Please design the upright frame plate for a small walking robot. Two stand parallel and carry the leg linkage; we need 2,000 a year.

Take the crankshaft's axis as datum, x sideways and z up.

- Crankshaft: 1.2 mm wire at (0, 0), turning at about 50 rpm. The plate must first be threaded over its bends, of 1.5 mm centreline radius.
- Four fixed pivot pins of 1.2 mm, pushed in by hand: (±6.5, 14.5) and (±17.5, 16).
- Neck: one M2 screw at (0, 14). Its side walls stand on the plate's top edge at z = 18.
- Belly: a tongue 10 mm wide and 1 mm thick, its underside at z = -10, flush with the plate's bottom edge, cemented.

The crankshaft presses with 1 to 2 N in walking and about 21 N when a leg is held. Use is dry and indoors. Weight and tooling cost both matter.

The plate is mainly a hole pattern that must repeat, since two plates share the same pins. I use 1 mm PVC: light, easy to cement, and good enough as a bearing when the wire rubs at only 3 mm/s. A steel-rule die cuts the outline and one jig drills all the holes.

The crankshaft's hole is 1.4 mm. A 1 mm sheet needs about 1.35 mm to pass a 1.2 mm wire bent to 1.5 mm radius, so a close running fit could not be assembled. The pin holes are 1.25 mm, for a sliding fit by hand, and the neck's is 2.1 mm for M2.

Height follows from the neck and belly: 18 above the axis and 10 below. A width of 39 mm leaves 1.4 mm of sheet beside the outer pin holes, the same as above them. The bottom notch is 10.1 mm wide and 1 mm deep, so the belly's tongue lies flush and squares the plate. Corners are rounded to 0.5 mm.

CAD program (FreeCAD, mm):

```python
"""Plate, lying flat: y here is the brief's z, up from the crankshaft's axis, and the sheet's thickness runs along z."""

import FreeCAD as App
import Part
from FreeCAD import Vector

T = 1  # PVC sheet
PLAY = 0.1  # general clearance between pieces
SCREW_HOLE = 2.1  # for M2
PIN_HOLE = 1.25  # a pivot pin slides through it
CRANK_HOLE = 1.4  # wide enough to be threaded round the bends of the crankshaft
CORNER_R = 0.5  # corners of the blanks
LOWER_PIVOT = (6.5, 14.5)
UPPER_PIVOT = (17.5, 16)
PLATE_W = 39
PLATE_TOP = 18
PLATE_BOTTOM = -10
NECK_SCREW_Z = 14
TONGUE_W = 10  # the belly's tongues lie flush in a notch of each plate
PIVOTS = [(side * x, z) for x, z in (LOWER_PIVOT, UPPER_PIVOT) for side in (-1, 1)]
PLATE_HOLES = [((0, 0), CRANK_HOLE), ((0, NECK_SCREW_Z), SCREW_HOLE), *[(p, PIN_HOLE) for p in PIVOTS]]

plate = Part.makeBox(PLATE_W, PLATE_TOP - PLATE_BOTTOM, T, Vector(-PLATE_W / 2, PLATE_BOTTOM, 0))
plate = plate.makeFillet(CORNER_R, [e for e in plate.Edges if e.BoundBox.ZLength > T / 2])

notch_w = TONGUE_W + PLAY
notch = Part.makeBox(notch_w, 2 * T, T, Vector(-notch_w / 2, PLATE_BOTTOM - T, 0))  # notch for the belly
plate = plate.cut(notch)
for (x, y), d in PLATE_HOLES:
    plate = plate.cut(Part.makeCylinder(d / 2, T, Vector(x, y, 0)))

result = plate
Part.show(result)
```
